- Two per transformer, 12,000 a year: each covers one end of a 12 kV copper primary, including its brazed joint, before resin casting.
- Datum: centre of the winding's lower leg; x outwards, z up.
- Bundle: 33 mm wide, 16 thick, bent up round x 83, z 28 at 20 mm inside radius, then leaning inwards to the upper leg, where it bends round x 52, z 64 at the same radius.
- Tail: 16.5 x 8 mm, at x 111 to 119 on one half of the width, rising to z 107.
- Busbar tongue: 33 mm wide, 5 thick, brazed on the tail's outer face from z 92 to 107.
- Leg wraps, 2 mm thick with a semiconducting skin at line potential, end at x 70.
- The resin's outer face is at x 135.
- No air pockets or sharp live edges; cure at 140 °C.

The joint is bare metal with steps and corners, and its shape is only there after brazing. Tape wound on afterwards follows it: glass tape with a semiconducting last layer, so the whole end shows one smooth live skin to the resin. That layer must start on the bare copper of the lap and overlap the leg wraps' skin, here drawn butted; otherwise it would float and discharge.

Over the bend I carry on the 2 mm build of the leg wraps from x 70. Up the tail and round the lap 1.5 mm is enough to cover the metal.

The tail fills only half the tongue's width. I pad out the other half, so that the joint becomes one block, 15 x 36 x 18 mm, with its upright, top and lower edges rounded to 1.5 mm and no pocket beside the tail. The block reaches x 124.5, which leaves 10.5 mm of resin outside it.

The block's lower edges, at z 90.5, need their rounding as much as the top ones: left square, they would be sharp live edges in the resin. The tail's 1.5 mm build starts inside the bend's and comes out of it at z 34, where the two lie flush. Started at z 38, it would leave a square step of 0.8 mm, as the bend's build has thinned to 0.7 mm over the tail there.

The part in build123d (millimetres):

```python
"""Primary end wrap. The origin is 84 mm below the brief's datum, the centre of the lower leg."""

from functools import cache
from math import radians, tan
from build123d import *

TOP_Z = 212
PLINTH_H = 5
PAD_L = 80
PAD_W = 50
PAD_X = 75
PAD_PROUD = 2
PAD_PITCH = 32
PAD_T = 7
BOSS_L, BOSS_DOWN, BOSS_TOE = 22, 28, 4  # a boss under each thread; the toe keys it into the resin
TONGUE_T, TONGUE_DOWN, TONGUE_END, LAP = 5, 16, 43, 15
FORGE_STOCK, FORGE_DRAFT, FORGE_R, FORGE_CORNER, FORGE_EDGE = 1, 3, 3, 2.4, 1.5
PAD_Z = TOP_Z + PLINTH_H + PAD_PROUD
PRIMARY_TURNS = 4
AXIS_Z = 84
TAPES, TAPE_W, TAPE_T, GLASS_T, LOOP_WRAP_T, JOINT_WRAP_T = 15, 16, 0.5, 0.5, 2, 1.5
LOOP_L, LOOP_TOP, LOOP_H, LOOP_R = 206, 144, 76, 20  # inside; the ends slope away from the tails to let the brazing tongs in
LEG_WRAP_L = 140  # so much of both legs is taped before the pads are brazed on
TURN_W, TURN_T = TAPE_W + GLASS_T, TAPES * TAPE_T + GLASS_T
BUILD = PRIMARY_TURNS // 2 * TURN_T
LOOP_Z = AXIS_Z + BUILD / 2 + LOOP_R  # where the tails leave the loop
TAIL_X, TAIL_TOP = LOOP_L / 2 + BUILD, PAD_Z - TONGUE_END + LAP
TONGUE_X = TAIL_X - 2 * GLASS_T  # the lap is bare and pressed tight
DOWN = (Align.CENTER, Align.CENTER, Align.MAX)
ENDS = [Rot(Z=180), Rot(Z=0)]  # P1, P2
PADS_AT = [end * Pos(PAD_X, 0, PAD_Z) for end in ENDS]
TAILS_AT = [end * Pos(TAIL_X - TURN_T / 2, TURN_W / 2, TAIL_TOP) for end in ENDS]


@cache
def pad_forging():  # parts on the long middle plane; the thin tongue keeps the braze's heat from the plated face and threads
    near, far, lap = (PAD_PITCH - BOSS_L) / 2, (PAD_PITCH + BOSS_L) / 2, TONGUE_X - PAD_X
    wide, under = PAD_W / 2 + FORGE_STOCK, TONGUE_DOWN + TONGUE_T
    stock = FORGE_STOCK + wide * tan(radians(FORGE_DRAFT))
    with BuildPart() as forging:
        with BuildSketch(Plane.XZ) as side:  # the inner boss, and the outer one with the tongue
            Polygon((-far, 0), (-far - BOSS_TOE, -BOSS_DOWN), (-near, -BOSS_DOWN), (-near, 0), align=None)
            Polygon((near, 0), (near, -BOSS_DOWN), (far, -BOSS_DOWN), (far, -under), (lap, -under), (lap, -TONGUE_END),
                    (lap + TONGUE_T, -TONGUE_END), (lap + TONGUE_T, -TONGUE_DOWN), (far, -TONGUE_DOWN), (far, 0), align=None)
            fillet(side.vertices(), FORGE_CORNER)
        extrude(amount=TURN_W, taper=FORGE_DRAFT)
        fillet(forging.edges().group_by(Axis.Y)[0], FORGE_EDGE)
        with BuildSketch(Plane.XZ), Locations((0, (stock - PAD_T) / 2)):  # the flange
            RectangleRounded(PAD_L + 2 * stock, PAD_T + stock, FORGE_R)
        extrude(amount=wide, taper=FORGE_DRAFT)
        fillet(forging.edges(Select.NEW), FORGE_R)
        fillet(forging.edges().group_by(Axis.Y)[0], FORGE_EDGE)
        mirror(about=Plane.XZ)
    return forging.part


def primary_loop(layer):
    """The room that the four turns fill, with a layer on them."""
    low, high, rise = LOOP_L / 2 - LOOP_R, LOOP_TOP / 2 - LOOP_R, LOOP_H - 2 * LOOP_R
    with BuildPart() as loop:
        for radius, mode in ((LOOP_R + BUILD + layer, Mode.ADD), (LOOP_R - layer, Mode.SUBTRACT)):
            with BuildSketch(Plane.XZ), Locations((0, LOOP_Z)):
                Polygon((-low, 0), (low, 0), (high, rise), (-high, rise), align=None)
                offset(amount=radius)
            extrude(amount=TURN_W + layer, both=True, mode=mode)
        if layer:
            fillet(loop.edges().filter_by(Plane.XZ), layer)
    return loop.part


def make_primary_winding():  # hidden; drawn as an even loop, without the crossover from disc to disc
    with BuildPart() as coil:
        add(primary_loop(0))
        with Locations(*TAILS_AT):
            Box(TURN_T, TURN_W, TAIL_TOP - LOOP_Z, align=DOWN)
        add(PADS_AT * pad_forging(), mode=Mode.SUBTRACT)
    return coil.part


def wrapped_joint():
    more = 2 * JOINT_WRAP_T
    corner = (TAIL_X + JOINT_WRAP_T, -JOINT_WRAP_T, TAIL_TOP - LAP - JOINT_WRAP_T)  # of the tail's build, under the block
    inner, outer = TAIL_X - TURN_T, TONGUE_X + TONGUE_T
    with BuildPart() as joint:
        with Locations(((inner + outer) / 2, 0, TAIL_TOP - LAP / 2)):  # round lap and tongue
            Box(outer - inner + more, 2 * TURN_W + more, LAP + more)
        with Locations(TAILS_AT[1]):  # and down the tail, into the bend's build
            Box(TURN_T + more, TURN_W + more, TAIL_TOP - LOOP_Z, align=DOWN)
        levels = joint.edges().group_by(Axis.Z)
        lower = levels[-3].sort_by_distance(corner)[2:]  # the block's, without the two hollow ones along the tail
        fillet(joint.edges().filter_by(Axis.Z) + levels[-1] + lower, JOINT_WRAP_T)
    return joint.part


with BuildPart() as wrap:
    add(primary_loop(LOOP_WRAP_T))
    split(bisect_by=Plane.YZ.offset(LEG_WRAP_L / 2))
    add(wrapped_joint())
    for inside in (make_primary_winding(), PADS_AT[1] * pad_forging()):
        add(inside, mode=Mode.SUBTRACT)

result = wrap.part
```
